An outdoor condenser has to shed about 1,200 W into 380 m³/h of air. Its finned block fills the 340 mm between two end plates and needs about 4 m² of surface. Design the fins as packs that an assembler can lace on to the tubes one after another, five to a block.

The tubes are copper, 7 mm, and run the full 340 mm. From the block's lower front edge, 14 lie 9.1 mm back, starting at height 15.75, and 14 lie 27.3 mm back, starting at 5.25, all at 21 mm pitch. After lacing, a bullet swells them to 7.3 mm, which must leave a tight joint for heat.

Air crosses from front to rear. At the rear, 36.4 mm back, a foam frame lands on the block; it is 294 mm high outside and 274 inside. The air carries dust and rain, and the block is washed from behind. At 2,000 units a year this makes 10,000 packs.

Each pack is 40 flat fins, 36.4 x 294 mm, stamped from 0.15 mm aluminium 1050-H14. That grade conducts heat well and is soft enough to draw a collar round every tube hole.

The collars do three jobs. They reach the next fin and so set the 1.7 mm pitch without spacers. Their 7.25 mm bore lets a 7 mm tube slide in. When the tube swells to 7.3 mm, it stretches them by 0.05 mm and is gripped along its whole length.

Less the holes, one fin has about 9,500 mm² a side. 200 fins x 2 x 9,500 = 3.8 m², and the collars bring it to about 4 m². Forty pitches make 68 mm, so five packs fill the 340 mm exactly.

The fins are plain, with 1.55 mm of air between them, so that dirt can be washed straight through. Their height gives the foam 10 mm to land on at top and bottom.

CAD program (CadQuery, mm):

```python
"""Condenser fins, one pack. The origin is the lower front corner of its first fin; x runs to the rear, y up and z along the tubes."""

import math
import cadquery as cq

TUBE_PITCH = 21
COLLAR_D = 7.25
ROW_PITCH = TUBE_PITCH * math.sin(math.radians(60))
COIL_DEPTH = 2 * ROW_PITCH
FIN_T = 0.15
FIN_PITCH = 1.7  # gives the block of five packs about 4 m2
PACK = 40  # fins come off the press in counted packs, which are laced end to end
CONDENSER_TUBES = 14
CONDENSER_H = CONDENSER_TUBES * TUBE_PITCH


def tube_rows(count, low_row):
    """The tubes of the front and the rear row, from the fin's lower front corner."""
    return [[((row + 0.5) * ROW_PITCH, (k + (0.25 if row == low_row else 0.75)) * TUBE_PITCH) for k in range(count)] for row in (0, 1)]


CONDENSER_ROWS = tube_rows(CONDENSER_TUBES, 1)
tubes = CONDENSER_ROWS[0] + CONDENSER_ROWS[1]

fins = (
    cq.Workplane("XY")
    .pushPoints([(0, 0, k * FIN_PITCH) for k in range(PACK)])
    .box(COIL_DEPTH, CONDENSER_H, FIN_T, centered=False)
)
collars, bore = [
    cq.Workplane("XY").pushPoints(tubes).circle(r).extrude(PACK * FIN_PITCH)
    for r in (COLLAR_D / 2 + FIN_T, COLLAR_D / 2)
]

result = fins.union(collars).cut(bore)
```
